A conveyor's movable rail slides on four round shafts, and this piece holds the rear end of one. Yearly need: 480.

Take the datum on the machine bed, below the shaft's axis, in the plane where the stand faces the rail. The shaft is 12 h6, its axis 50 mm up, and it enters the stand by 8 mm. The bed has two M6 threads, 12 mm to either side and 22 mm behind the datum plane. An M8 x 1 inductive switch, 45 mm long, must look at the rail's carrier from 70 mm up. Only the outer two stands get one, but all four should be alike.

A feeder table's edge stands 21 mm to one side of the axis. The clamped board lifts the shaft with up to 67 N. If the rail is driven against its end, one stand may take 240 N rearward, as high as its top. Clean indoor air.

The shaft's seat must lie parallel to the sole, or the rail binds as it slides. I therefore mill the stand from 6061 flat bar, with the seat and the sole cut in one clamping.

It is an upright 12 mm thick with a foot 10 mm thick that reaches 20 mm further back. The foot points away from the rail, so its two screws can be driven from above. Width is 40 mm, which leaves 1 mm to the feeder table.

The seat is blind, 8 mm deep, with a lead-in of 0.5 mm. That leaves 4 mm of metal behind the shaft's end. The switch sits in an M8 x 1 thread at 70 mm, and the stand ends 10 mm above it.

The end stop is the worst load: 240 N x 70 mm above the foot = 16.8 N m. On a 40 x 12 mm section that is 17.5 MPa. The stand is anodised against wear and handling.

CAD program (CadQuery, mm):

```python
"""Rear stand, drawn turned half round: the rail lies toward +y, and the foot points to -y."""

import cadquery as cq

CLEAR = {2: 2.4, 2.5: 2.9, 3: 3.4, 4: 4.5, 5: 5.5, 6: 6.6, 8: 9, 10: 11}  # ISO 273 medium holes
LEAD_IN = 0.5
BED_Z = 745
GUIDE_Z = 795
GUIDE_D = 12
GUIDE_IN = 8
STAND_W = 40
STAND_T = 12
STAND_FOOT = (20, 10)
STAND_SCREWS = 24
WIDTH_SWITCH_Z = GUIDE_Z + 20  # one in each outer rear stand: each motor homes on its own, which squares the rail

top = WIDTH_SWITCH_Z + 10
d = 8
heights = [WIDTH_SWITCH_Z]

reach, thick = STAND_FOOT

# L-shaped side profile
plate = (
    cq.Workplane("YZ")
    .polyline(
        [
            (0, 0),
            (0, top - BED_Z),
            (-STAND_T, top - BED_Z),
            (-STAND_T, thick),
            (-STAND_T - reach, thick),
            (-STAND_T - reach, 0),
        ]
    )
    .close()
    .extrude(STAND_W / 2, both=True)
)

# Guide seat with a lead-in
plate = (
    plate.copyWorkplane(cq.Workplane("XZ"))
    .pushPoints([(0, GUIDE_Z - BED_Z)])
    .circle(GUIDE_D / 2)
    .cutBlind(GUIDE_IN)
    .faces(">Y")
    .edges("%CIRCLE")
    .chamfer(LEAD_IN)
)

# Foot screws
plate = (
    plate.copyWorkplane(cq.Workplane("XY", origin=(0, -STAND_T - reach / 2, 0)))
    .rarray(STAND_SCREWS, 1, 2, 1)
    .circle(CLEAR[6] / 2)
    .cutBlind(thick)
)

# Switch hole
plate = (
    plate.copyWorkplane(cq.Workplane("XZ"))
    .pushPoints([(0, z - BED_Z) for z in heights])
    .circle(d / 2)
    .cutBlind(STAND_T)
)

result = plate
```
